Background: in a retractable badge reel a spool winds up the cord, driven by a spiral spring that sits inside it.

- Wind in at least 600 mm of 0.6 mm braided cord; the spring allows 12 turns.
- Runs dry on a fixed ABS post, 6 mm across.
- Case room: 28.1 mm across at its narrowest. Thrust rings, 24 to 26 mm across, face each other 6.3 mm apart; the floors behind them are 6.8 mm apart.
- No wrap of cord may slip past the spool's edge.
- Spring: 5 mm wide strip, outermost coil 20 mm across, put in from the back. Its outer end is a hook that closes round an edge 1 mm thick; the hook's tail runs back 16° at 11.05 mm radius.
- The cord ends in a knot 2 mm across and 1.1 mm long, which must stay clear of the coils and hold 20 N when the cord is fully out.
- Quantity: 500,000 a year.

Acetal slides well on ABS without grease, and the spool moulds in one piece, with a core for the spring's room and two slides for the groove.

The drum is as large as the room allows, because a large drum needs few turns and keeps the pull even. Its floor is 24 mm across and the groove 4 mm wide. Ten wraps in two layers, at a mean of 25.2 mm, hold about 790 mm. The 27.4 mm flanges leave 0.35 mm to the case, less than the cord.

The spool is 6 mm wide, which gives 0.3 mm end float, and its bore is 6.2 mm.

The wall round the spring is 2 mm thick. A gap in it leaves a rounded 1 mm finger for the hook, with a relief outside for the tail. Opposite, a pocket 1.2 mm deep takes the knot. The 0.8 mm left behind it sees 20 / (π × 2 × 0.8) = 4 MPa in shear.

The gate lies in a dimple 0.4 mm deep at the foot of the wall, so its vestige clears the case floor.

The model, in CadQuery:

```python
"""Spool."""

import math

import cadquery as cq

ROOT_R = 0.3
BORE_D = 6.2
SPOOL_D, SPOOL_W, FLANGE, DRUM_D, BARREL_D = 27.4, 6, 1, 24, 20
CORD_HOLE = 1
POCKET_W = 2.4
POCKET_DEEP = 1.2
SPOOL_GATE_MOUTH, SPOOL_GATE_FLOOR, SPOOL_GATE_DEEP = 2, 1.2, 0.4  # the spool's gate lies sunk, so that its vestige clears the front shell
SPOOL_GATE_AT = -(BARREL_D + DRUM_D) / 4
GROOVE_W = SPOOL_W - 2 * FLANGE
STRIP_T = 0.1
HOOK_R = 0.55
HOOK_RELIEF = 20
HOOK_GAP = 10
FINGER = 2 * HOOK_R - STRIP_T  # the end of the spool's wall, which lies in the hook


def polar(radius, angle):
    return radius * math.cos(math.radians(angle)), radius * math.sin(math.radians(angle))


floor = cq.Workplane("XY", origin=(0, 0, -GROOVE_W / 2))

# the cord's groove
groove = (
    cq.Workplane("XZ")
    .placeSketch(
        cq.Sketch()
        .rect(DRUM_D, GROOVE_W)
        .vertices()
        .fillet(ROOT_R)
        .moved(cq.Location(cq.Vector(DRUM_D, 0, 0)))
    )
    .revolve(360, (0, 0, 0), (0, 1, 0))
)

# the spring's room and the knot's pocket
room = floor.circle(BARREL_D / 2).extrude(SPOOL_W)
pocket = (
    floor.center(-BARREL_D / 2, 0)
    .rect(2 * POCKET_DEEP, POCKET_W)
    .extrude(SPOOL_W)
    .edges("|Z")
    .fillet(ROOT_R)
)

# the spring's hook passes a gap in the wall, and its tail lies in a relief outside
inner, outer = BARREL_D / 2 + FINGER, DRUM_D / 2 + ROOT_R
hook = (
    floor.moveTo(0, 0)
    .lineTo(BARREL_D / 2, 0)
    .threePointArc(((BARREL_D + FINGER) / 2, FINGER / 2), (inner, 0))
    .threePointArc(polar(inner, -HOOK_RELIEF / 2), polar(inner, -HOOK_RELIEF))
    .lineTo(*polar(outer, -HOOK_RELIEF))
    .threePointArc(polar(outer, (HOOK_GAP - HOOK_RELIEF) / 2), polar(outer, HOOK_GAP))
    .close()
    .extrude(SPOOL_W)
)

bore = cq.Workplane("XY").circle(BORE_D / 2).extrude(SPOOL_W, both=True)
cord_hole = cq.Workplane("YZ").circle(CORD_HOLE / 2).extrude(-SPOOL_D)

# the gate's dimple, at the foot of the wall
gate = cq.Workplane(
    obj=cq.Solid.makeCone(
        SPOOL_GATE_MOUTH / 2,
        SPOOL_GATE_FLOOR / 2,
        SPOOL_GATE_DEEP,
        pnt=cq.Vector(0, SPOOL_GATE_AT, -SPOOL_W / 2),
        dir=cq.Vector(0, 0, 1),
    )
)

spool = (
    cq.Workplane("XY")
    .circle(SPOOL_D / 2)
    .extrude(SPOOL_W / 2, both=True)
    .cut(groove)
    .cut(room)
    .cut(pocket)
    .cut(hook)
    .cut(bore)
    .cut(cord_hole)
    .cut(gate)
)

result = spool
```
